Design the floor of a spraying drone's hub, which ties six arms to four legs inside a flat-bottomed twelve-sided cover, 289 mm across flats inside; 300 are needed a year. From the hub's centre, each arm clamp (every 60 degrees from +x) has M3 screws 130 mm out and 19.5 mm left, and 96 mm out and 19.5 mm right; leg sockets centred at x ±110.9, y ±60 each take three M4 screws, two 8 mm further out in x at ±8 mm in y, and one 10 mm further in. It also carries four M3 clinch standoffs at 58 mm radius (30, 150, 210 and 330 degrees), strain reliefs at x ±19, y ±10 for 12.7 mm holes with 11.4 mm flats in panels up to 3.2 mm, and clears a 16 mm grommet lip at (74, 42), while each arm bends its clamp with 55 N m, shared with a plate 48 mm above.

The plate is mostly a hole pattern with a load in its own plane, so I cut it flat by laser from 6061-T6 and anodise it black. With a second plate above, about 48 mm away between mid-planes, 55 N m from an arm becomes a pull of roughly 1.1 kN here.

Thickness is 2.66 mm: under the 3.2 mm that the strain reliefs can grip. The outline repeats the cover's twelve sides at 283 mm across flats, which leaves 3 mm all round for the cover's inner corner radius.

Screw holes are 3.4 mm for M3 and 4.5 mm for M4. The standoffs get 4.2 mm holes to clinch into. The strain reliefs' flats stop them turning with the leads. An 18 mm hole clears the grommet's lip by 1 mm all round. Twelve 24 mm windows, two on each arm's line, take out about 39 g between the screws.

The part in CadQuery (millimetres):

```python
"""Lower plate."""

from math import cos, radians, sin, tan
import cadquery as cq

ARM_COUNT = 6
PLATE_T = 2.66
CLEAR = {3: 3.4, 4: 4.5, 5: 5.5, 6: 6.6}  # clearance holes
CLINCH_HOLE = 4.2
HUB_SIDES = 12
HUB_CORNER = 22
HUB_Z = 425
LEAD_HOLE = 12
RELIEF_HOLE = 12.7
RELIEF_FLATS = 11.4
LEAD_X = 19
LEAD_Y = 10
LEAD_HOLES = [(x, y) for y in (-LEAD_Y, LEAD_Y) for x in (-LEAD_X, LEAD_X)]
GROMMET_AT = (74, 42)
LOWER_HALF = 141.5
WINDOW_R, WINDOW_D = 113, 24
SADDLE_R = 113
SADDLE_HOLES = [(x, y) for x in (-17, 17) for y in (-19.5, 19.5)]
BOARD_SCREW_R = 58
LEG_ANGLE = 21.5
LEG_Y = 60
SKID_X = 272
FOOT_D = 32
SKID_Z = FOOT_D / 2
MOUNT_SCREWS = [(8, -8), (8, 8), (-10, 0)]


def leg_x(z):
    return SKID_X - (z - SKID_Z) * tan(radians(LEG_ANGLE))


def polar(r, angle):
    return r * cos(radians(angle)), r * sin(radians(angle))


def turn(point, angle):
    c, s = polar(1, angle)
    return point[0] * c - point[1] * s, point[0] * s + point[1] * c


def flatted(d, flats):
    return cq.Sketch().circle(d / 2).rect(d + 1, flats, mode="i")


ARM_ANGLES = [360 / ARM_COUNT * k for k in range(ARM_COUNT)]
FACE_ANGLES = [a + 180 / ARM_COUNT for a in ARM_ANGLES]
SADDLE_TAPPED = [(x, y) for x, y in SADDLE_HOLES if x * y > 0]  # a saddle turned over takes the other one's screws
LOWER_BOLTS = [turn((SADDLE_R + x, y), a) for a in ARM_ANGLES for x, y in SADDLE_TAPPED]
LEG_SPOTS = [(side * leg_x(HUB_Z), end * LEG_Y) for side in (1, -1) for end in (-1, 1)]
LEG_SCREWS = [(u + (x if u > 0 else -x), v + y) for u, v in LEG_SPOTS for x, y in MOUNT_SCREWS]
BOARD_SCREWS = [polar(BOARD_SCREW_R, a) for a in FACE_ANGLES if a % 90]


def hub_plate(half, corner, thickness):
    return (
        cq.Workplane("XY")
        .polygon(HUB_SIDES, 2 * half / cos(radians(180 / HUB_SIDES)))
        .extrude(thickness)
        .rotate((0, 0, 0), (0, 0, 1), 180 / HUB_SIDES)
        .edges("|Z")
        .fillet(corner)
    )


plate = (
    hub_plate(LOWER_HALF, HUB_CORNER, PLATE_T)
    .pushPoints(LOWER_BOLTS).circle(CLEAR[3] / 2).cutBlind(PLATE_T)
    .pushPoints(BOARD_SCREWS).circle(CLINCH_HOLE / 2).cutBlind(PLATE_T)
    .pushPoints(LEG_SCREWS).circle(CLEAR[4] / 2).cutBlind(PLATE_T)
    .pushPoints([GROMMET_AT]).circle((LEAD_HOLE + 6) / 2).cutBlind(PLATE_T)  # room for the lip of the shell's grommet
    .pushPoints(LEAD_HOLES).placeSketch(flatted(RELIEF_HOLE, RELIEF_FLATS)).cutBlind(PLATE_T)
    .pushPoints([polar(r, a) for a in ARM_ANGLES for r in (WINDOW_R, WINDOW_R - 40)])
    .circle(WINDOW_D / 2)
    .cutBlind(PLATE_T)
)

result = plate
```
